Four uprights carry the electronics, covers and head of a serving robot. Twenty are needed a year, and one design should do for all four corners.

- Each stands between a lower deck and a top deck 454 mm above it, held at both ends by an M5 screw on its axis.
- Sheet parts lie against flat faces 8 mm from the axis.
- On the front or rear face they take M4 screws at 89, 133, 209, 225, 283, 331, 393, 414 and 430 mm above the lower deck.
- On the outboard face, shelves take M4 screws at 165 and 297.
- The lower shelf, whose underside is at 183, must find its height before it is screwed.
- Loads: 162 N of compression on each post in a jolt, 98 N of tension when the robot is lifted, and a 37 N side push shared by all four.

Faces 8 mm from the axis on two sides suggest a 16 mm square bar. Solid aluminium 6061 takes an M5 thread straight into each end, 14 mm deep, where a tube would need plugs. It is sawn to 454 mm.

Strength is no issue: 162 N on the 192 mm² left beside a cross hole is 0.8 MPa. Stiffness matters more. A 37 N side push moves the top by about 0.2 mm if both ends stay square, and by 0.8 mm if one end gives freely.

All the M4 holes go right through, so either face of a pair can be used and one post fits every corner. There are nine one way and two across. Drilling all posts in one jig puts each shelf and bracket at the same height on all four, without measuring during assembly.

For the lower shelf there is a reamed 4 mm cross hole at 181. A dowel in it stands out on both sides, with its top at 183, and the shelf lies on it while the screws go in.

The part in OpenSCAD (millimetres):

```openscad
// Frame post. All four are drilled alike in one jig, so that their holes set the height of all that they carry.

$fn = 96;
eps = 0.01;

PITCH = 0.8;  // M5
SLOT_Z = 328;
CONTROL_SCREWS = [526, 588];
DECK_Z = 190;
DECK_T = 5;
DECK_TOP = DECK_Z + DECK_T;
POST_W = 16;
POST_TOP = 649;
POST_THREAD = [14, 16];
DOWEL_D = 4;
SHEET_T = 2;
SHELF_SCREW = 20;
BOARD_DECK_Z = 380;
COMPUTER_DECK_Z = 512;
POST_LUG_SCREW = 40;
POST_LUG_ROW = 24;
RESERVE_Z = 478;
SCANNER_SCREW_Z = 284;
TAP_D = 4;

POST_LUG_DECKS = [[BOARD_DECK_Z, 1], [POST_TOP, -1]];  // the deck that a lug stands on, and the way from it
ARM_LEVELS = [for (deck = POST_LUG_DECKS) deck[0] + deck[1] * POST_LUG_ROW];

POST_L = POST_TOP - DECK_TOP;
DOWEL_Z = BOARD_DECK_Z - SHEET_T - DOWEL_D / 2;
SHEET_LEVELS = [SCANNER_SCREW_Z, SLOT_Z, RESERVE_Z];
SHELF_LEVELS = [for (z = [BOARD_DECK_Z, COMPUTER_DECK_Z]) z - SHELF_SCREW];
POST_LUG_LEVELS = [for (deck = POST_LUG_DECKS) deck[0] + deck[1] * POST_LUG_SCREW];

// A tapped blind hole under z = 0, with the rest of its drilled hole.
module blind_thread(d, depths) {
    core = d - PITCH;
    rotate_extrude()
        polygon([
            [0, eps], [d / 2, eps], [d / 2, -depths[0]],
            [core / 2, -depths[0]], [core / 2, -depths[1]],
            [0, -depths[1] - 0.3 * core]
        ]);
}

// A hole along x through the whole post.
module cross_hole(d) {
    rotate([0, 90, 0])
        cylinder(d = d, h = POST_W + 2 * eps, center = true);
}

difference() {
    translate([-POST_W / 2, -POST_W / 2, 0])
        cube([POST_W, POST_W, POST_L]);

    mirror([0, 0, 1])
        blind_thread(5, POST_THREAD);
    translate([0, 0, POST_L])
        blind_thread(5, POST_THREAD);

    for (z = concat(SHEET_LEVELS, POST_LUG_LEVELS, ARM_LEVELS, CONTROL_SCREWS))
        translate([0, 0, z - DECK_TOP])
            cross_hole(TAP_D);
    for (z = SHELF_LEVELS)
        translate([0, 0, z - DECK_TOP])
            rotate([0, 0, 90])
                cross_hole(TAP_D);

    translate([0, 0, DOWEL_Z - DECK_TOP])
        cross_hole(DOWEL_D);
}
```
